We need a closure for the pressure end of a door closer's aluminium housing. Take the housing's end face as datum. The housing has a Ø35 counterbore 4.5 mm deep, then an M33 × 1.5 thread down to 15.5 mm.

Behind the closure is oil at up to 90 bar, and none may pass the counterbore. With the door shut, the piston's Ø11.5 nose comes to 16.9 mm from the datum and must stay clear. Off the door, the closure stops that nose, which the springs push with up to 930 N.

It is fitted from outside and may not stand proud of the end face. It is used indoors. Quantity: 100,000 a year.

Oil at 9 MPa over the 35 mm seat pushes with 8,660 N, so the plug screws in and seats its head on the counterbore's floor. It is turned from 6061-T6 bar.

About 5 mm of full M33 thread is in use. Counting half that length as metal, the shear is 8,660 / (π × 32 × 2.5) = 34 MPa. A 2.5 mm relief behind the head lets the thread run out and the head seat.

The head is 34.9 mm across and carries the seal: a groove 2 mm wide with a 32.6 mm floor leaves 1.2 mm for a 1.5 mm O-ring, a squeeze of 20 %. Its edges are chamfered 0.3 mm.

At 13 mm long, the plug stays 3.9 mm clear of the piston with the door shut. Two blind 4 mm holes take a pin spanner, so nothing stands proud.

The model, in OpenSCAD:

```openscad
// End plug.

$fn = 96;

GROOVE_W = 2;
GROOVE_H = 1.2;
PLUG_SEAT = 35;
PLUG_THREAD = 33;
PLUG_PITCH = 1.5;
PLUG_L = 13;
PLUG_HEAD = 4.5;
PLUG_LIP = 1.2;
PLUG_RELIEF = 2.5;
// for a pin spanner
PLUG_KEY_R = 11.5;
PLUG_KEY_D = 4;
PLUG_KEY_DEPTH = 4;
HEAD_PLAY = 0.1;
EDGE = 0.3;
POINT = 1 / tan(59);  // length of a drill's point per mm of radius
eps = 0.01;

// Half of a turned section, from [diameter, z] corners.
module half_section(contour) {
    polygon(concat(
        [[0, contour[0][1]]],
        [for (p = contour) if (p[0] > 0) [p[0] / 2, p[1]]],
        [[0, contour[len(contour) - 1][1]]]
    ));
}

// The room of a drilled hole, with its point.
module drilled(d, depth) {
    rotate_extrude()
        half_section([[d, -eps], [d, depth], [0, depth + POINT * d / 2]]);
}

function head_contour(seat, head, play = HEAD_PLAY) =
    let (d = seat - play)
    [[d - 2 * EDGE, 0], [d, EDGE], [d, head - EDGE], [d - 2 * EDGE, head]];

PLUG_CONTOUR = concat(head_contour(PLUG_SEAT, PLUG_HEAD), [
    [PLUG_THREAD, PLUG_HEAD], [PLUG_THREAD, PLUG_L - 1], [PLUG_THREAD - 2, PLUG_L]
]);
// [diameter, z, width]
PLUG_GROOVES = [
    [PLUG_SEAT - 2 * GROOVE_H, PLUG_LIP, GROOVE_W],
    [PLUG_THREAD - 1.5 * PLUG_PITCH, PLUG_HEAD, PLUG_RELIEF]
];

module plug() {
    difference() {
        rotate_extrude()
            difference() {
                half_section(PLUG_CONTOUR);
                for (g = PLUG_GROOVES)
                    translate([g[0] / 2, g[1]])
                        square([5, g[2]]);
            }
        for (x = [-PLUG_KEY_R, PLUG_KEY_R])
            translate([x, 0, 0])
                drilled(PLUG_KEY_D, PLUG_KEY_DEPTH);
    }
}

plug();
```
